A robot mower draws 85 W on average and has to run for two hours at 18.15 V nominal; peaks reach 31 A for seconds. Lay out its battery pack, 20,000 a year. The charger gives 21 V and 6 A.

The pack slides up into a closed bay and is held there by foam from below. Datum: the middle of the bay's roof. The bay is 70 × 137 mm at its mouth and 68.8 × 135.8 at the roof, with corners of 5 mm radius at the mouth and 4.4 at the roof; the pack may be 58 mm high. A fixed plug points down from the roof at x −16, y 56.5. Its nose is 16 × 8.4 mm and ends 16 mm below the roof; its flange is 33 × 12 × 2.5 mm, with screw heads 2.4 mm high on it. It has two power contacts and two for a thermistor in the pack, by which the mower stops the charge. The pack needs its own protection board. Nobody can see the plug while pushing the pack in.

Two hours at 85 W is 170 Wh. Twenty 18650 cells of 2.4 Ah, five in series and four in parallel, give 18.15 V × 9.6 Ah = 174 Wh, and 31 A is under 8 A a cell. The pack is bought, built to this outline, with protection board, thermistor and socket.

The 65 mm cells lie across the bay's short side, their ends sunk in two holders 5 mm thick: 67 mm in all. Three rows of seven make 21 places in 134 × 57 mm. The spare place, in an upper corner, takes the socket, so the plug costs no extra room.

That corner is stepped down by 8 mm, which clears the plug's flange and screw heads, 4.9 mm together. The plug then enters the socket by 8 mm. In the bay's mouth the pack can stand 1.5 mm off centre, so the socket has a 45° funnel that opens nearly 2 mm on each side and finds the plug blind.

The bay's rounded corners set the pack's length. The pack's upright corners have 1.5 mm chamfers, and at a length of 135 mm these clear the bay's corners by only 0.01 mm, 8 mm below the roof, where the flat ends have 0.5 mm; with ordinary tolerances such a pack jams before it is home. So the pack is 134 mm long. The seven cells of a row stand 0.6 mm apart, as the three rows do, and 8 mm below the roof the corners clear the bay by 0.45 mm and the flat ends by 1 mm.

The model, in CadQuery:

```python
"""Battery. Twenty 18650 cells between two holders; the free place holds the socket, with a funnel for the plug. Origin in the middle of the top."""

import cadquery as cq

BAY = (-103, -33, -47, 90)  # battery bay: x0, x1, y0, y1
BAY_TOP = 108
PACK = (67, 134, 57)  # at 135 its corners would jam in the bay's rounded ones
CELL_D = 18.6
PLUG_AT = (-84, 78, BAY_TOP)
PLUG = (16, 8.4, 16)
PLUG_FLANGE = (33, 12, 2.5)

PACK_AT = ((BAY[0] + BAY[1]) / 2, (BAY[2] + BAY[3]) / 2, BAY_TOP)

(long, wide, high), step, socket = PACK, PLUG_FLANGE[2] + 5.5, (PLUG_AT[0] - PACK_AT[0], PLUG_AT[1] - PACK_AT[1])
cells_at = [(k * (wide - CELL_D) / 6, -CELL_D / 2 - row * (high - CELL_D) / 2) for k in range(-3, 4) for row in range(3) if (k, row) != (3, 0)]

cells = cq.Workplane("YZ").pushPoints(cells_at).circle(CELL_D / 2 - 0.2).extrude(long / 2 - 5, both=True)
holder = (
    cq.Workplane("YZ", origin=(long / 2 - 5, 0, -high / 2))
    .rect(wide, high)
    .extrude(5)
    .edges("|X")
    .fillet(8)
)
pack = (
    cq.Workplane("XY")
    .box(long - 10, wide - 8, high - 8)
    .translate((0, 0, -high / 2))
    .union(cells)
    .union(holder)
    .union(holder.mirror("YZ"))
    .cut(cq.Workplane("XY").box(2 * long, 2 * CELL_D + 1, 2 * step).translate((0, wide / 2, 0)))  # clear of the next cell
    .faces("<X or >X")
    .edges()
    .chamfer(1.5)
)

block = cq.Workplane("XY", origin=(*socket, -step)).rect(long / 3, CELL_D - 2).extrude(step - CELL_D)
pocket = (
    cq.Workplane("XY", origin=(*socket, -step))
    .rect(PLUG[0] + 0.3, PLUG[1] + 0.3)
    .extrude(step - PLUG[2] - 0.5)
    .edges("|Z")
    .fillet(1.15)
)
rim = cq.selectors.BoxSelector(
    (socket[0] - PLUG[0] / 2 - 1, socket[1] - PLUG[1] / 2 - 1, -step - 0.5),
    (socket[0] + PLUG[0] / 2 + 1, socket[1] + PLUG[1] / 2 + 1, -step + 0.5),
    boundingbox=True,
)
pack = pack.union(block).cut(pocket).edges(rim).chamfer(1.8)

result = pack
```
